This is the insulating body of a board-mounted RJ45 jack, one of a row at 16.9 mm pitch, each wrapped in 0.3 mm sheet. Depths are from the jack's face, heights from the board. The plug enters latch up through an opening 11.9 x 6.8 mm whose floor is 3.5 mm high, with latch steps above it 6.3 mm wide to 1.5 mm and 4.06 mm wide to 3.2 mm. The latch catches at a depth of 2.4 mm, and the plug stops at 8.45 mm. Eight contact noses, 0.45 mm wide at 1.02 mm pitch, start at a depth of 2 mm and move up and down. Their carrier slides in from the rear between 17.6 and 9.95 mm; it is 10 mm wide and 2.5 mm high, with wings to 12.4 mm above a height of 1 mm. Shield fingers 2.4 mm wide need room beside the plug, at a height of 6.9 mm. A latched plug is pulled with 75 N, and the 1.6 mm board may be drilled. 720,000 a year, without mould slides.

The latch shoulders and the fixings need a tough plastic, so the body is moulded in PA6 V0. Cores enter from the front and the rear, and the outside parts at a depth of 8.45 mm.

The pitch sets the width: 16.9 less two sheets of 0.3 mm and a 0.5 mm gap leaves 15.8 mm. Rear side walls are 1.2 mm before draft.

The noses run in a comb of 0.56 mm slots, 0.055 mm clear on each side, with chamfered mouths that lead them in from behind. That leaves 0.46 mm walls between them. Behind the comb the floor is open, so the springs can move. The plug stops on a land at each side, 1.5 mm thick.

Two pegs of 2.3 mm, 6.2 mm either side of the middle, pass through the board and are heat staked to 3.4 mm heads. They lie on the parting line, so they need no slide. The full 75 N in their two sections is a shear of 9 MPa. Side pockets give the shield's fingers room to spread.

CAD program (CadQuery, mm):

```python
"""Jack housing."""

import math

import cadquery as cq

board_t = 1.6
jack_open, jack_step, jack_latch = (11.9, 6.8), (6.3, 1.5), (4.06, 3.2)
catch_y = 2.4
stop_y = 8.45
pin_pitch = 1.02
pin_xs = {n: (4.5 - n) * pin_pitch for n in range(1, 9)}
jack_w, jack_h, jack_rear, jack_floor, jack_wall, stop_t = 15.8, 14.9, 17.6, 3.5, 1.2, 1.5
comb_ys, comb_slots, contact_room = (1.2, 4.2), (0.56, 0.8), (8.6, 6.8)
peg_d, peg_x, peg_head = 2.3, 6.2, (3.4, 0.6)
carrier_w, carrier_h, wing_w, wing_z = 10, 2.5, 12.4, 1
shield_t = 0.3
finger_w = 2.4
roof_r = 3 * shield_t  # inside radius of the sheet's bends at the roof; the housing's end edges are rounded to it
finger_z = jack_floor + jack_open[1] / 2
draft = 0.5


def front(y):
    """The plane at depth y, seen from the front; its normal points forward."""
    return cq.Workplane("XZ", origin=(0, y, 0))


def drafted(y, end, w, h, x=0, z=0, r=0, flare=draft):
    """A block from depth y to depth end that widens by the flare angle; (x, z) is the middle of its low edge at y."""
    sections = []
    for depth in (y, end):
        grow = abs(depth - y) * math.tan(math.radians(flare))
        section = cq.Sketch().rect(w + 2 * grow, h + 2 * grow)
        if r:
            section = section.vertices().fillet(r + grow).reset()
        sections.append(section.moved(cq.Location((x, z + h / 2, y - depth))))
    return front(y).placeSketch(*sections).loft()


def plug_outline():
    """The opening of an RJ45 jack."""
    opening = cq.Sketch()
    for w, h in ((jack_open[0], 0), jack_step, jack_latch):
        height = jack_open[1] + h
        opening = opening.push([(0, jack_floor + height / 2)]).rect(w, height).reset()
    return opening.clean()


def jack_rear_core():
    """The hollows that open to the rear: room for the plug's latch and nose, two corner pockets, the comb, and the contact carrier's way in."""
    roof, (comb_root, comb_end), (narrow, wide) = jack_floor + jack_open[1], comb_ys, (w / 2 for w in comb_slots)
    core = drafted(
        catch_y, jack_rear, jack_step[0], roof + jack_latch[1] - contact_room[1], z=contact_room[1]
    )
    for s in (-1, 1):
        core = core.union(drafted(catch_y, jack_rear, 1.8, jack_latch[1] - 1.1, x=s * 5.1, z=roof + 1.1, r=0.4))
    core = core.union(drafted(comb_end, jack_rear, contact_room[0], 2 * contact_room[1], z=-contact_room[1]))

    carrier_y = stop_y + stop_t
    core = (
        core.union(
            drafted(
                carrier_y,
                jack_rear,
                jack_w - 2 * jack_wall,
                jack_h - jack_wall - jack_floor,
                z=jack_floor,
                r=0.4,
            )
        )
        .union(drafted(carrier_y, jack_rear, carrier_w, 2 * contact_room[1], z=-contact_room[1]))
        .union(drafted(carrier_y, jack_rear, wing_w, carrier_h - wing_z, z=wing_z))
    )

    # the slots' mouths are chamfered, and lead the noses in
    side = [(narrow, comb_root), (narrow, comb_end - 0.2), (wide, comb_end)]
    outline = side + [(-x, y) for x, y in side[::-1]]
    slots = cq.Workplane("XY")
    for x in pin_xs.values():
        slots = slots.polyline([(x + px, py) for px, py in outline]).close()
    return core.union(slots.extrude(jack_floor + 0.2, both=True))


staked = True

head_d, head_h = peg_head
jack = (
    drafted(stop_y, shield_t, jack_w, jack_h, flare=-draft)
    .union(drafted(stop_y, jack_rear, jack_w, jack_h, flare=-draft))
    .faces("<Y").edges("not <Z").fillet(roof_r)
    .faces(">Y").edges("not <Z").fillet(roof_r)
)
jack = (
    jack.cut(drafted(stop_y, 0, *jack_open, z=jack_floor))
    # room for the shield's fingers
    .cut(drafted(stop_y, 0, jack_open[0] + 1.8, finger_w + 0.6, z=finger_z - (finger_w + 0.6) / 2))
    .cut(front(catch_y).placeSketch(plug_outline()).extrude(catch_y))
    .cut(jack_rear_core())
)

# pegs, heat staked under the board
peg_points = [(s * peg_x, stop_y) for s in (-1, 1)]
peg_l = 0.5 + board_t + (0 if staked else head_h * (head_d / peg_d) ** 2)
jack = jack.union(
    cq.Workplane("XY", origin=(0, 0, 0.5)).pushPoints(peg_points).circle(peg_d / 2).extrude(-peg_l)
)
if staked:
    jack = jack.union(
        cq.Workplane("XY", origin=(0, 0, -board_t)).pushPoints(peg_points).circle(head_d / 2).extrude(-head_h)
    )

result = jack
```
